A tracked mower's frame has two side rails that are open at the rear. This part ties them together there and stops the tracks from spreading. 300 a year; outdoors, wet.

Datum: the machine's centreline and the rails' underside.
- Rails: 50 mm wide, centred 354 mm to each side. The part lies against their undersides.
- Legs: each end sits in a channel-shaped leg, 50 mm clear between its front and rear flanges. The leg's web is at least 397 mm from the centreline.
- Electrical box: an M10 bolt runs fore and aft at 354 mm to each side, 20 mm below the rails. It passes through a 19.8 mm steel sleeve, which this part must hold.
- Load: the whole machine on one track, 3,500 N upward, 166 mm outside the rail's centre. Assume this part takes all of that moment.

The load is a bending moment of 3,500 × 0.166 = 581 N m, and the part must join two legs and two rails by welding. A closed tube suits both, so I take S235 rectangular tube, 50 × 40 × 3 mm, sawn square.

The 50 mm side lies fore and aft and fills the space between each leg's flanges, so the tube can be welded to both. The 40 mm height puts the bolts, 20 mm below the rails, exactly at mid-height. There the 20 mm sleeve holes lie on the neutral axis and cost little bending strength. Even across the holes the section modulus is about 5,500 mm³, so the stress is 581,000 / 5,500 = 106 MPa, under half of yield.

The length is 750 mm. Each end stops 22 mm or more short of the leg's web, so saw tolerance doesn't matter, and 11 mm of wall remains outside each hole.

CAD program (CadQuery, mm):

```python
"""Cross tube, along x from its left end, with its axis at y = z = 0. The machine's centreline is at x = 375, the rails' underside at z = 20."""

import cadquery as cq

SIDES = (-1, 1)  # left and right, seen from the machine's front
TUBE, TUBE_WALL = 50, 3
RAIL_X = 354
CRUSH_D = 20
CROSS_H, CROSS_LENGTH = 40, 750  # rear cross tube under the rails


def make_tube(w, h, wall, length):
    """Hollow section along x."""
    outer = cq.Workplane("YZ").rect(w, h).extrude(length).edges("|X").fillet(2 * wall)
    inner = (
        cq.Workplane("YZ")
        .rect(w - 2 * wall, h - 2 * wall)
        .extrude(length)
        .edges("|X")
        .fillet(wall)
    )
    return outer.cut(inner)


holes = (
    cq.Workplane("XZ")
    .pushPoints([(CROSS_LENGTH / 2 + s * RAIL_X, 0) for s in SIDES])
    .circle(CRUSH_D / 2)
    .extrude(TUBE, both=True)
)

result = make_tube(TUBE, CROSS_H, TUBE_WALL, CROSS_LENGTH).cut(holes)
```
